A landing leg, a tube of 25 mm outside and 23 mm inside, has to be held under a drone's 3 mm frame plate, leaning 21 degrees outward as it goes down. The datum is the point where the leg's axis meets the plate's underside: the plate has M4 clearance holes 11 mm inboard and 26 mm outboard of it, 23 mm to either side, and the tube ends 8 mm down the axis, with a 4.1 mm cross hole at 42 mm that lies in the plane of the lean. A hard landing pushes up with 170 N at a point 485 mm below and 186 mm outboard; the ground is wet grass, and 600 are needed a year.

The landing tries to tear the inboard bolts out of the plate. The flange therefore runs 33 mm outboard and tips about that edge: 170 N x (186 - 33) mm = 26 N m, held by two bolts 44 mm away, or about 300 N each. That is easy for M4.

I mill it from 6061 in one piece, since a joint between flange and barrel would sit where the moment is greatest. The barrel is 32 mm across, with a 25.05 mm bore that holds 46 mm of tube. A 2 mm ledge stops the tube's end. Two flats, 15.4 mm from the axis, seat the cross bolt's head and nut.

The flange is 58 mm wide. Beside the 33 mm saddle it thins to 5 mm ears for the bolts. A 2 mm fillet joins them, and a 7 mm lock nut just clears it.

The part in OpenSCAD (millimetres):

```openscad
// Leg socket. Z runs up the leg, to the origin on the lower plate's underside.

$fn = 96;
eps = 0.01;

M4_CLEAR = 4.5;
SPLAY = 21;
SOCKET_D = 32;
SOCKET_L = 54;
SOCKET_STOP = 8;
SOCKET_BORE = 25.05;
SOCKET_PASSAGE = 21;
CROSS_SEAT = 15.4;
CROSS_BOLT_AT = 42;
CROSS_HOLE = 4.1;
LEAD_IN = 0.6;
SADDLE_W = 33;
SADDLE_H = 18;
SOCKET_FILLET = 2;
FLANGE_T = 5;
FLANGE_FROM = -18.5;
FLANGE_TO = 33;
FLANGE_W = 58;
FLANGE_CORNER_R = 5;
FLANGE_BOLT_X = [-11, 26];
FLANGE_BOLT_Y = 23;

r = SOCKET_BORE / 2;

// the lower plate's underside, as the leg socket sees it
module flange_frame() {
    rotate([0, SPLAY, 0]) children();
}

module rounded_rectangle(size, radius) {
    offset(r = radius) offset(delta = -radius) square(size, center = true);
}

// Half of the barrel's outline, flaring into the saddle with a fillet.
module barrel_profile(half) {
    polygon(concat(
        [[0, -SOCKET_L], [half, -SOCKET_L]],
        [for (a = [0 : 3.75 : 90])
            [half + SOCKET_FILLET * (1 - cos(a)), -SADDLE_H - SOCKET_FILLET * (1 - sin(a))]],
        [[half + SOCKET_FILLET, -SADDLE_H + eps], [0, -SADDLE_H + eps]]
    ));
}

// Round, with a flat for each end of the cross bolt.
module socket_barrel() {
    intersection() {
        rotate_extrude() barrel_profile(SOCKET_D / 2);
        rotate([90, 0, 0])
            linear_extrude(2 * SOCKET_D, center = true) {
                barrel_profile(CROSS_SEAT);
                mirror([1, 0]) barrel_profile(CROSS_SEAT);
            }
    }
}

module saddle() {
    intersection() {
        flange_frame()
            translate([(FLANGE_FROM + FLANGE_TO) / 2, 0, -SOCKET_L])
                linear_extrude(SOCKET_L)
                    rounded_rectangle([FLANGE_TO - FLANGE_FROM, FLANGE_W], FLANGE_CORNER_R);
        translate([-SOCKET_L, -SOCKET_L, -SADDLE_H]) cube(2 * SOCKET_L);
    }
}

module bore() {
    rotate_extrude()
        polygon([
            [0, -SOCKET_L - eps], [r + LEAD_IN, -SOCKET_L - eps],
            [r + LEAD_IN, -SOCKET_L], [r, LEAD_IN - SOCKET_L],
            [r, -SOCKET_STOP], [SOCKET_PASSAGE / 2, -SOCKET_STOP],
            [SOCKET_PASSAGE / 2, SOCKET_STOP], [0, SOCKET_STOP]
        ]);
}

difference() {
    union() {
        saddle();
        socket_barrel();
    }

    // leaves an ear on each side of the saddle
    flange_frame()
        rotate([90, 0, 90])
            linear_extrude(2 * SOCKET_L, center = true)
                for (side = [1, -1])
                    translate([side * (SADDLE_W + FLANGE_W) / 2, -FLANGE_T - SOCKET_L / 2])
                        rounded_rectangle([FLANGE_W, SOCKET_L], SOCKET_FILLET);

    bore();

    translate([0, 0, -CROSS_BOLT_AT])
        rotate([0, 90, 0])
            cylinder(d = CROSS_HOLE, h = 2 * SOCKET_D, center = true);

    flange_frame()
        for (x = FLANGE_BOLT_X, side = [1, -1])
            translate([x, side * FLANGE_BOLT_Y, -FLANGE_T - eps])
                cylinder(d = M4_CLEAR, h = FLANGE_T + 2 * eps);
}
```
